Two antennas sit at the tail of a drone, clear of its carbon plates, and this part holds both. Datum: the craft's centre on the lower plate's top face, x forward, z up, in mm.

- Supports: two posts, 6 across, from z = 0 to 30, at (−98, ±15.5). Their end threads are taken. The upper plate ends at x = −110.
- SMA socket: thread 6.35, body 8 across flats, axis through (−121, 0, 27.5), leaning back 36°. It carries a 180 mm antenna that is screwed on by hand.
- Dipole: lies along y at x = −113, z = 5; 150 long and 2 thick, with a body 34 long at its middle. It should come off without tools.
- A battery plug's ears, of 2.8 radius about (−103.5, ±10.5), hang from z = 30 to 26.
- It gets knocked in crashes.
- Any mould may have two side slides at most; 12,000 a year.

The antennas stick out and will be hit, so the holder should flex: TPU, moulded upright, with two slides for the openings in its sides.

Two sleeves slip over the posts. Three crush ribs in each bore narrow it to 5.7 mm and grip the 6 mm post, so no screw is needed. The sleeves are 9 mm across and clear the plug's ears by 0.1 mm; at 9.3 mm they would touch them.

The side walls are 2 mm thick at the top and 1.7 mm at the bottom. Each has a keyhole, open below by 1.4 mm, into which the 2 mm dipole snaps. The inside measures 34.5 mm at that height, so the dipole's 34 mm body centres itself between the walls.

A deck 4 mm thick slopes to suit the socket's 36° lean. Under it, a pocket 8.3 mm wide holds the socket's 8 mm flats while the antenna is screwed on, and leaves 2.5 mm of deck to clamp. Two 3 mm holes in raised bosses take whip antennas.

CAD program (build123d, mm):

```python
"""Tail holder. Is pushed on to the rear standoffs, and carries the antenna socket and the dipole. In the craft's coordinates, with z from the floor: the brief's z = 0 is z = 10 here."""

import math
from build123d import *

LONG_POST, POST_D = 30, 6
ARM_Z = 10  # the lower plate's top face, above the floor
TOP_Z = ARM_Z + LONG_POST
REAR_X = -98
END_Y = 15.5
CAMERA_Z = ARM_Z + LONG_POST / 2
CHEEK_DRAFT = 1
POST_BORE, POST_WINDOW_W, POST_WINDOW_H, CORE_DRAFT = 6.2, 4.5, 21, 0.6  # the bore widens from its middle to both ends
RIBS, RIB_BORE, RIB_R, RIB_LEAD = 3, 5.7, 0.8, 2  # crush ribs grip each standoff
HOLDER_Y, HOLDER_WALL, HOLDER_SLEEVE_D, HOLDER_DECK_T = 19, 2, 9, 4
SMA_GRIP, SMA_POCKET_AF, SMA_POCKET_L = 2.5, 8.3, 12.4  # a pocket under the deck holds the socket's flats
HOLDER_SIDE = [(REAR_X, ARM_Z), (-123, ARM_Z, 1), (-123, 13.5, 2), (-115, 21, 2), (-123, 35), (-115, TOP_Z), (REAR_X, TOP_Z)]
FIN_HOLE, FIN_HOLE_D = (-119, 13), 2  # not made: drill() below takes it from the cutting sketch, not from the walls
SMA_X, SMA_Z, SMA_LEAN = -121, 37.5, 36  # where the antenna's axis meets the sloping deck
DECK_EDGE = [(7.5, 17, 2), (-3, 17, 2), (-10, 6, 2)]  # in the deck's plane, about the socket
DECK_TIP_X = -128.4  # a land on the deck's tip takes the gate
TUBE_HOLE_X, TUBE_HOLE_Y, TUBE_HOLE_D, TUBE_BOSS_D, TUBE_BOSS_H = 2, 11, 3, 7, 1.5  # for whip antennas; the holes stand upright, along the mould's pull
SMA_HOLE = 6.6
DIPOLE_X = -113
DIPOLE_Z = 15
DIPOLE_D = 2
CLIP_GAP = 1.4
UP = (Align.CENTER, Align.CENTER, Align.MIN)


def pair(x, y):
    return [(x, y), (x, -y)]


def both_sides(half):
    """A whole outline from its half on +y."""
    return [*half, *((x, -y, *r) for x, y, *r in reversed(half) if y)]


def outline(corners):
    """A face through corners (x, y) or (x, y, radius)."""
    face = Face(Wire.make_polygon([c[:2] for c in corners]))
    for x, y, *radius in corners:
        if radius and radius[0]:
            face = face.fillet_2d(radius[0], [face.vertices().sort_by_distance((x, y, 0))[0]])
    return face if face.normal_at().Z > 0 else -face


def drill(places, d):
    """Round holes in the open sketch."""
    add([Pos(x, y) * Face(Wire.make_circle(d / 2)) for x, y in places], mode=Mode.SUBTRACT)


def section_xz(points):
    """A half section (radius, z), ready to revolve."""
    return Plane.XZ * outline(points)


def post_bore(side):
    """The room for a standoff, from z = 0: a loose bore with tapered crush ribs, one of them opposite the window on that side."""
    mouth = POST_BORE / 2 + LONG_POST / 2 * math.tan(math.radians(CORE_DRAFT))
    with BuildPart() as rib:
        revolve(section_xz([(0, 0), (RIB_R / 4, 0), (RIB_R, RIB_LEAD), (RIB_R, LONG_POST - RIB_LEAD), (RIB_R / 4, LONG_POST), (0, LONG_POST)]))
    with BuildPart() as bore:
        revolve(section_xz([(0, 0), (mouth, 0), (POST_BORE / 2, LONG_POST / 2), (mouth, LONG_POST), (0, LONG_POST)]))
        with PolarLocations(RIB_BORE / 2 + RIB_R, RIBS, -90 * side):
            add(rib.part, mode=Mode.SUBTRACT)
    return bore.part


def post_window(side):
    """The slot that bares a standoff on that side, about the standoff's middle."""
    with BuildPart() as window:
        with BuildSketch(Plane(origin=(0, 0, 0), x_dir=(0, 0, 1), z_dir=(0, side, 0))):
            SlotOverall(POST_WINDOW_H, POST_WINDOW_W)
        extrude(amount=POST_D, taper=-CHEEK_DRAFT)
    return window.part


SMA_PLANE = Plane((SMA_X, 0, SMA_Z)).rotated((0, -SMA_LEAN, 0))


def holder_inside():
    """The room between the tail holder's sides, which widens downward."""
    inner, lean = HOLDER_Y - HOLDER_WALL, LONG_POST * math.tan(math.radians(CORE_DRAFT))
    with BuildPart() as inside:
        extrude(Plane.YZ.offset(REAR_X) * outline([(inner + lean, ARM_Z), (inner, TOP_Z), (-inner, TOP_Z), (-inner - lean, ARM_Z)]), amount=2 * LONG_POST, both=True)
    return inside.part


sleeve, lean = HOLDER_SLEEVE_D / 2, LONG_POST * math.tan(math.radians(CORE_DRAFT))
with BuildPart() as holder:
    extrude(Plane.XZ * outline(HOLDER_SIDE), amount=HOLDER_Y, both=True)
    add(holder_inside(), mode=Mode.SUBTRACT)
    with Locations(*((x, y, ARM_Z) for x, y in pair(REAR_X, END_Y))):
        Cone(sleeve - lean, sleeve, LONG_POST, align=UP)
    extrude(SMA_PLANE * outline(both_sides([(x, y + HOLDER_WALL / 2, r) for x, y, r in DECK_EDGE])), amount=-HOLDER_DECK_T)
    split(bisect_by=Plane.YZ.offset(DECK_TIP_X))
    with BuildSketch(SMA_PLANE.offset(TUBE_BOSS_H)):
        with Locations(*pair(TUBE_HOLE_X, TUBE_HOLE_Y)):
            Circle(TUBE_BOSS_D / 2)
    extrude(amount=2 * TUBE_BOSS_H, dir=(0, 0, -1))
    with Locations(*(SMA_PLANE.from_local_coords((x, y, TUBE_BOSS_H)) for x, y in pair(TUBE_HOLE_X, TUBE_HOLE_Y))):
        Cylinder(TUBE_HOLE_D / 2, LONG_POST, mode=Mode.SUBTRACT)
    with Locations(SMA_PLANE):
        Cylinder(SMA_HOLE / 2, 3 * HOLDER_DECK_T, mode=Mode.SUBTRACT)
    with BuildSketch(SMA_PLANE.offset(-SMA_GRIP)):
        RectangleRounded(SMA_POCKET_L, SMA_POCKET_AF, 1)
    extrude(amount=HOLDER_DECK_T, dir=(0, 0, -1), mode=Mode.SUBTRACT)
    with BuildSketch(Plane.XZ):  # keyholes that the dipole snaps into from below
        with Locations((DIPOLE_X, DIPOLE_Z)):
            Circle(DIPOLE_D / 2 + 0.05)
            Polygon((CLIP_GAP / 2, 0), (-CLIP_GAP / 2, 0), (-CLIP_GAP / 2, -2), (-DIPOLE_D, ARM_Z - DIPOLE_Z), (DIPOLE_D, ARM_Z - DIPOLE_Z), (CLIP_GAP / 2, -2), align=None)
        drill([FIN_HOLE], FIN_HOLE_D)
    extrude(amount=HOLDER_Y, both=True, mode=Mode.SUBTRACT)
    for side in (1, -1):
        add([Pos(REAR_X, side * END_Y, ARM_Z) * post_bore(side), Pos(REAR_X, side * END_Y, CAMERA_Z) * post_window(side)], mode=Mode.SUBTRACT)

result = holder.part
```
